A robot's column turns on its base about an upright hollow axis. Two cable trunks, 24 and 16 mm thick, pass up the middle, and the gears round them run in grease. This part keeps the two apart. Heights are from the base's machined underside.

- It stands still in the base, in a 65 H7 bore from 0 to 27 mm. Above the bore is a 97 mm wide grease sump, 4 mm deep, which must not leak down.
- From 31 mm up, a fixed reducer part and then turning gears surround it, all with 68 mm bores.
- A 65 x 80 x 8 lip seal in the column runs on it from 155 to 163 mm, at up to 26 rpm.
- The column's mouth, 68 mm wide, ends at 178 mm. Grease must not meet cables there, nor water run in.
- Bought edge bushings for a 57 mm bore push 15 mm into both ends; their flanges are 74 mm wide.
- 300 a year.

Seal and bushings settle the diameters: 65 mm outside and 57 inside, which leaves a 4 mm wall. I turn it from thick-walled C45 tube, because C45 can be hardened where the seal's lip runs; that race is then ground.

The foot is 65.06 mm in diameter over its lowest 27 mm, so it presses into the base's bore, holds without screws and closes the sump. Above it a collar, 70 mm wide and 3.8 mm high, lands on the sump's floor and sets the height. The collar is wider than the reducer's 68 mm bore just above, so the tube cannot climb out even if the press fit slackens. A 4 mm collar would fill the 4 mm deep sump with nothing to spare, and one that comes out a little high would hold the reducer off its seat on the base. At 3.8 mm it stays 0.2 mm clear of the reducer.

Above the collar the outside is a plain 65 mm, 1.5 mm clear of everything that turns except the seal. The tube is 181 mm long. Its top therefore stands 3 mm over the column's mouth, and the bushing's 74 mm flange roofs the gap without touching. The foot is chamfered by 0.5 mm outside for pressing in, and the bore by as much at both ends for the bushings. For the seal that would be too little at the top: the column comes down over the tube with the seal already in it, and the lip could catch on a 64 mm wide end and fold over, which would let grease through to the cables. So the top has a smooth lead-in from 65 down to 61 mm at 20 degrees to the axis, 5.5 mm long. That ends well above the seal's race and leaves 1.5 mm of wall at the rim.

CAD program (FreeCAD, mm):

```python
"""Cable tube. Its z = 0 is the base's machined underside, 214 mm above the floor; BASE_DECK, WAIST_Z and TUBE_TOP are heights from the floor."""

import FreeCAD as App
import Part
from FreeCAD import Vector

LEAD = 0.5  # lead-in chamfer of seats and shaft ends

BASE_DECK = (216, 234)
WAIST_Z = 245  # output face of reducer 1
TUBE_D, TUBE_BORE, TUBE_COLLAR, TUBE_TOP = 65, 57, 70, 395

TUBE_Z = BASE_DECK[0] - 2
TUBE_STEP = WAIST_Z - 4 - TUBE_Z
TUBE_SEAT = TUBE_D + 0.06
COLLAR_H = 3.8  # 0.2 less than the sump's depth, so that the reducer lies on the base and not on the collar
SEAL_LEAD_D, SEAL_LEAD_L = 61, 5.5  # the top's lead-in, at 20 degrees to the axis, for the seal's lip

length = TUBE_TOP - TUBE_Z

# (radius, z) corners of the half section
outside = [
    (TUBE_SEAT / 2 - LEAD, 0),
    (TUBE_SEAT / 2, LEAD),
    (TUBE_SEAT / 2, TUBE_STEP),
    (TUBE_COLLAR / 2, TUBE_STEP),
    (TUBE_COLLAR / 2, TUBE_STEP + COLLAR_H),
    (TUBE_D / 2, TUBE_STEP + COLLAR_H),
    (TUBE_D / 2, length - SEAL_LEAD_L),
    (SEAL_LEAD_D / 2, length),
]
inside = [
    (TUBE_BORE / 2 + LEAD, 0),
    (TUBE_BORE / 2, LEAD),
    (TUBE_BORE / 2, length - LEAD),
    (TUBE_BORE / 2 + LEAD, length),
]

points = [Vector(r, 0, z) for r, z in outside + inside[::-1]]
half_section = Part.Face(Part.makePolygon(points + points[:1]))
tube = half_section.revolve(Vector(0, 0, 0), Vector(0, 0, 1), 360)

result = tube
Part.show(result)
```
